Twelve rings a year, for the housing of a vibration isolator's leg. The ring sits between a lower cap and an upper can and carries the coil's electrical socket. Datum: the ring's mid-plane.

- Below: it presses on a leaf spring's rim at −8 mm, inside the cap's Ø53 recess. Above: the can bears on it at +8 mm, with the same recess. Both neighbours are Ø56 and end 6.2 mm from the datum.
- The spring may be clamped only outside Ø41. A Ø38 coil carrier moves inside.
- Six M3 screws pass on a 47 mm circle, first at 30°.
- Two 3 mm dowels, 50 mm long, on that circle at 120° and 240°, must be held here and align the neighbours.
- Socket: M5 × 0.5 thread, 7.5 mm long, flange Ø7, pointing outward at 0°.
- Load: 390 N pull through the screws.

The two end faces clamp and locate other parts, so they must be parallel and their spigots concentric. Turning gives both, in 6061 like an ordinary housing part.

The body is Ø56 and 12 mm long. Its shoulders stand at ±6 mm, so a 0.2 mm seam stays open on each side and the clamping force goes through the spigots. These are Ø52.95 and 2 mm long, with 0.05 mm of play in the recesses. The bore is Ø41, the edge of the spring's free part, and clears the coil carrier by 1.5 mm.

The screw holes are Ø3.4 and leave about 1.3 mm of metal on either side in the spigots. The dowel holes are Ø3.0 for a press fit, because this ring holds the pins that guide its neighbours.

At 0°, midway between two screws, a Ø8 spot face 0.8 mm deep gives the socket's flange a flat seat. Behind it 6.7 mm of wall takes the thread.

The model, in FreeCAD:

```python
"""Outer spacer."""

import math
import FreeCAD as App
import Part
from FreeCAD import Vector

EDGE = 0.4  # chamfer on turned edges
CLEAR = {3: 3.4, 5: 5.5, 8: 9}
SOCKET_THREAD = 5
SOCKET_SPOT_D, SOCKET_SPOT_DEPTH = 8, 0.8
CAN_D, CAN_BORE = 56, 41
SPIGOT_D = 53
SPIGOT_H = 2
SPIGOT_PLAY = 0.05
RIM_SCREW = 3
RIM_SCREWS = 6
RIM_PCD = 47
RIM_START = 30
PIN_D = 3
PIN_ANGLES = (120, 240)
Z_RING = 89
Z_RING_TOP = 101


def cosd(angle):
    return math.cos(math.radians(angle))


def sind(angle):
    return math.sin(math.radians(angle))


def on_rim(*angles):
    """Points on the circle of the rim screws."""
    return [Vector(RIM_PCD / 2 * cosd(a), RIM_PCD / 2 * sind(a), 0) for a in angles]


half, spigot = (Z_RING_TOP - Z_RING) / 2, SPIGOT_D - SPIGOT_PLAY
top = half + SPIGOT_H

# Turned section: (radius, z) of the upper half, from the bore outwards
upper = [
    (CAN_BORE / 2, top - EDGE),
    (CAN_BORE / 2 + EDGE, top),
    (spigot / 2 - EDGE, top),
    (spigot / 2, top - EDGE),
    (spigot / 2, half),
    (CAN_D / 2 - EDGE, half),
    (CAN_D / 2, half - EDGE),
]
section = upper + [(r, -z) for r, z in reversed(upper)]
points = [Vector(r, 0, z) for r, z in section]
profile = Part.Face(Part.makePolygon(points + [points[0]]))
spacer = profile.revolve(Vector(0, 0, 0), Vector(0, 0, 1), 360)

# The cutters run 1 mm past the outside of the part
below = Vector(0, 0, -top - 1)
screw_angles = [RIM_START + i * 360 / RIM_SCREWS for i in range(RIM_SCREWS)]
holes = [Part.makeCylinder(CLEAR[RIM_SCREW] / 2, 2 * top + 2, p + below) for p in on_rim(*screw_angles)]
holes += [Part.makeCylinder(PIN_D / 2, 2 * top + 2, p + below) for p in on_rim(*PIN_ANGLES)]
spacer = spacer.cut(holes)

# Radial socket hole with its spot face, on +x
socket = Part.makeCylinder(SOCKET_THREAD / 2, CAN_D / 2 + 1, Vector(0, 0, 0), Vector(1, 0, 0))
spot = Part.makeCylinder(SOCKET_SPOT_D / 2, SOCKET_SPOT_DEPTH + 1,
                         Vector(CAN_D / 2 - SOCKET_SPOT_DEPTH, 0, 0), Vector(1, 0, 0))
spacer = spacer.cut(socket).cut(spot)

result = spacer
Part.show(result)
```
